The lower leg of a brace wearer needs padding that passes 2 N m of braking, and rarely 20 N m at the knee's stops, from a rigid saddle to the calf. Heights are below the knee axis: the saddle lies on the leg's outer side from 92 to 221 mm, is 30 mm wide and hollowed to a radius of 68.5 mm, and a 38 mm strap goes round the bottom of the padding. Above the strap, from 80 to 185 mm, a separate flap bonded to the padding's outside closes its opening by hook and loop. Over trousers the leg measures about 415 mm round at the bottom and 430 mm at the top. Behind the knee a thigh cuff reaches down to about 20 mm above the axis at its lowest setting, and the two must not meet before 90° of bend; the padding is put on from the side, all day, in sweat, and 20 are made a year.

A soft sheet that wraps the whole calf spreads the braking best, so the cuff is fabric-faced foam, 6 mm thick. It is cut flat and wrapped warm over a leg form, which needs no mould.

It reaches from 80 to 224 mm below the knee and so covers the saddle's full length. Its outer radius of 70 mm lets the saddle bed 1.5 mm into the foam. The two half rounds fan apart by 3°, which makes the inside 415 mm round at the bottom and 430 mm at the top.

Behind the knee the top edge dips by 65 mm, in a hollow between two round shoulders. The cuffs then clear each other to about 105°. The price is leverage: 79 mm of height is left there, so 2 N m presses with about 2 / 0.053 = 38 N, and the rare 20 N m at the stops with about 380 N.

The slit for putting it on lies at the front, toward the outer side, away from the saddle.

The model, in build123d:

```python
"""Calf cuff.

The origin is the apex from which the two halves fan out, in the middle of the leg, 345 mm below the knee axis.
y runs up the leg, x forward and z outward. On the leg the cuff is turned 3 degrees forward about z, so that its
rear half runs straight along the shin."""

import math
from build123d import *

CUFF_R = 70
CUFF_T = 6
CUFF_OPENING = 62
CUFF_GAP = 1
CALF_SPREAD = 3
CALF_EDGES = (121, 265)
SCALLOP_DEPTH = 65  # of the calf cuff, behind the knee


def polar(r, angle):
    return r * math.cos(math.radians(angle)), r * math.sin(math.radians(angle))


def azimuth(r, angle):
    """x and z at this angle round the leg, from its outer side toward the front."""
    return polar(r, 90 - angle)


def sector(outside, thickness, edges, start, end):
    """A sheet round the y axis, between two azimuths."""
    (near, far), (x, z) = edges, azimuth(1, start)
    with BuildPart() as sheet:
        with BuildSketch(Plane((0, 0, 0), x_dir=(x, 0, z), z_dir=(-z, 0, x))):
            with Locations((outside - thickness, near)):
                Rectangle(thickness, far - near, align=Align.MIN)
        revolve(axis=Axis.Y, revolution_arc=end - start)
    return sheet.part


def gore(z, thickness, edges, start, end):
    """A flat wedge of sheet with its middle at z, which fans out from the origin between two angles."""
    near, far = edges
    with BuildPart() as wedge:
        with BuildSketch(Plane.YZ.rotated((0, 0, start))):
            with Locations(((near + far) / 2, z)):
                Rectangle(far - near, thickness)
        revolve(axis=Axis.Z, revolution_arc=end - start)
    return wedge.part


def wrap(outside, thickness, edges, spread, start=CUFF_OPENING + CUFF_GAP, end=CUFF_OPENING, short=0, rear=None):
    """A sheet round the leg: two half rounds that fan out from the origin, and a gore on each side.
    It runs from the azimuth start round the rear to end; with no end, it stops in the outer gore, short of the front half by this angle."""
    middle = outside - thickness / 2
    with BuildPart() as sheet:
        add(sector(outside, thickness, edges, start, 180))
        add(gore(-middle, thickness, edges, 0, spread))
        with Locations(Rot(0, 0, spread)):
            add(rear or sector(outside, thickness, edges, 180, 360))
        add(gore(middle, thickness, edges, short, spread))
        if end:
            add(sector(outside, thickness, edges, 0, end))
    return sheet.part


def scallop(out=0):
    """The top edge of the calf cuff's rear half, laid flat: a hollow between two shoulders, all of one radius."""
    reach, top = math.pi * (CUFF_R - CUFF_T / 2) / 2, CALF_EDGES[1]
    slope = 2 * math.atan(SCALLOP_DEPTH / reach)
    turns = [Vector(side * (reach / 2 - out * math.sin(slope)), top - SCALLOP_DEPTH / 2 + out * math.cos(slope)) for side in (-1, 1)]
    edges, at, heading = [], Vector(-reach, top + out), Vector(1, 0)
    for end in (*turns, Vector(reach, top + out)):
        edges.append(Edge.make_tangent_arc(at, heading, end))
        at, heading = end, edges[-1] % 1
    return edges


def scallop_rim(r, out=0):
    """That edge round the leg at radius r, from the inner side to the outer."""
    (shoulder, hollow, last), points = scallop(out), []
    for u, v, _ in [*(shoulder @ (k / 6) for k in range(6)), *(hollow @ (k / 12) for k in range(12)), *(last @ (k / 6) for k in range(7))]:
        x, z = azimuth(r, 270 + math.degrees(u / (CUFF_R - CUFF_T / 2)))
        points.append(Vector(x, v, z))
    return Edge.make_spline(points, tangents=[Vector(-1, 0, 0), Vector(1, 0, 0)], scale=False)


near, far = CALF_EDGES
with BuildPart() as rear:
    add(sector(CUFF_R, CUFF_T, (near, far + 1), 180, 360))
    rim = Face.make_surface_from_curves(scallop_rim(CUFF_R - CUFF_T - 1), scallop_rim(CUFF_R + 1))
    add(Solid.extrude(rim, (0, 2 * SCALLOP_DEPTH, 0)), mode=Mode.SUBTRACT)

result = wrap(CUFF_R, CUFF_T, CALF_EDGES, CALF_SPREAD, rear=rear.part)
```
